The emergency stop button of a robotic mower slides 4 mm on a plastic stem and must never jam, though a hand may hit its cap 40 mm off the stem's axis; the guide for that stem is wanted, 10,000 a year. The datum is the floor of the button's open, rain-wet well, where a 15.5 mm seat goes down 10.6 mm and narrows by 0.6 degrees a side. The stem is 11 mm across at its foot, 25 mm below the datum, and widens upward by 0.6 degrees a side; an 18 mm washer under the foot stops the upward stroke against the guide. A return spring, 16.3 mm inside and 18.5 outside, stands round the guide, and the pressed cap comes down to 10.5 mm above the datum.

A stem pushed off centre locks when the offset passes the guided length divided by twice the friction. With a friction of 0.2 and 34 mm of bore that is 85 mm, twice what a hand can reach on the cap. So the guide is 35 mm long, from 25 mm below the datum to 10 mm above, just clear of the pressed cap.

Acetal slides well without grease and takes up little water. The guide is injection moulded, and its bore has the stem's own taper. The play is 0.35 mm at rest and still about 0.27 when the stem has moved down.

It is 0.09 mm larger than its seat and is pressed in; below the seat it is slimmer, so it drops in easily. The press narrows the bore within the seat by 0.1 mm at most, which still leaves the pressed stem 0.17 mm of play. A flange of 20 mm stops it on the well's floor and carries the spring. The neck above, at most 16 mm across, centres the spring, and its mouth stands 10 mm over the floor, so standing rain doesn't run in.

The part in build123d (millimetres):

```python
"""Stop guide. Pressed into the well's seat. The well's floor, the datum, is at z = 231. The mouth stands 10 above it, under the cap, and the flange carries the spring."""

from math import acos, radians, sin, tan
from build123d import *

RIB_DRAFT = tan(radians(0.6))
PLASTIC_PRESS = 0.09
STOP_FLOOR_Z = 231
STOP_STEM_D = 11.0
STOP_GUIDE_Z = 206
STOP_GUIDE_L = 35
STOP_SEAT_D = 15.5
STOP_FLANGE = (20, 1.5)
SUMP_Z = 222.4
SUMP_WALL = 2.0


def moved_in(corners, inset):
    """The corners (u, v, radius) of an outline whose sides lie further in, all alike or each by its own inset."""
    count, spots = len(corners), [Vector(c[0], c[1]) for c in corners]
    sense = 1 if sum(a.cross(b).Z for a, b in zip(spots, spots[1:] + spots[:1])) > 0 else -1
    insets = inset if isinstance(inset, list) else [inset] * count
    result = []
    for k, corner in enumerate(corners):
        before, after = (spots[k] - spots[k - 1]).normalized(), (spots[(k + 1) % count] - spots[k]).normalized()
        turn = sense * before.cross(after).Z
        spot = spots[k] + (after * insets[k - 1] - before * insets[k]) / turn
        shrink = (insets[k - 1] + insets[k]) / 2 * (1 if turn > 0 else -1)
        result.append((spot.X, spot.Y, max(corner[2] - shrink, 0.5) if corner[2:] and corner[2] else 0))
    return result


def outline(corners, inset=0, plane=Plane.XY):
    """A face through corners (u, v, radius), drawn on a plane."""
    corners = moved_in(corners, inset)
    spots, bends = [Vector(c[0], c[1]) for c in corners], []
    for k, spot in enumerate(spots):
        back, ahead, radius = (spots[k - 1] - spot).normalized(), (spots[(k + 1) % len(spots)] - spot).normalized(), corners[k][2]
        half = acos(back.dot(ahead)) / 2
        bends.append((spot + back * radius / tan(half), spot + (back + ahead).normalized() * (radius / sin(half) - radius), spot + ahead * radius / tan(half)))
    edges = []
    for corner, bend, following in zip(corners, bends, bends[1:] + bends[:1]):
        if corner[2]:
            edges.append(Edge.make_three_point_arc(*bend))
        edges.append(Edge.make_line(bend[2], following[0]))
    return plane * Face(Wire(edges))


def turned(corners):
    """A body of revolution about z, from its half section (r, z, radius)."""
    with BuildPart() as body:
        revolve(outline(corners, plane=Plane.XZ), Axis.Z)
    return body.part


def peg(x, y, z0, z1, d, draft=0.0, plane=Plane.XY):
    """A round post or hole that is d across at z0, and grows toward z1 by its draft."""
    start = Plane(plane.from_local_coords((x, y, z0)), x_dir=plane.x_dir, z_dir=plane.z_dir * (1 if z1 > z0 else -1))
    length = abs(z1 - z0)
    return Solid.make_cone(d / 2, d / 2 + draft * length, length, start) if draft else Solid.make_cylinder(d / 2, length, start)


foot, top, (flange_d, flange_t) = STOP_GUIDE_Z, STOP_GUIDE_Z + STOP_GUIDE_L, STOP_FLANGE
r, seat_z, flange_z = (STOP_SEAT_D + PLASTIC_PRESS) / 2, SUMP_Z - SUMP_WALL + 1, STOP_FLOOR_Z + flange_t
with BuildPart() as guide:
    add(turned([(0, foot), (r - 0.55, foot), (r - 0.35, seat_z - 1), (r - RIB_DRAFT * (STOP_FLOOR_Z - seat_z), seat_z), (r, STOP_FLOOR_Z),
                (flange_d / 2, STOP_FLOOR_Z), (flange_d / 2 - 0.05, flange_z), (r + 0.2, flange_z), (r, top), (0, top)]))
    add([peg(0, 0, foot, top, STOP_STEM_D + 0.35, RIB_DRAFT), peg(0, 0, top - 1, top, STOP_STEM_D + 0.7, 0.6)], mode=Mode.SUBTRACT)

result = guide.part
```
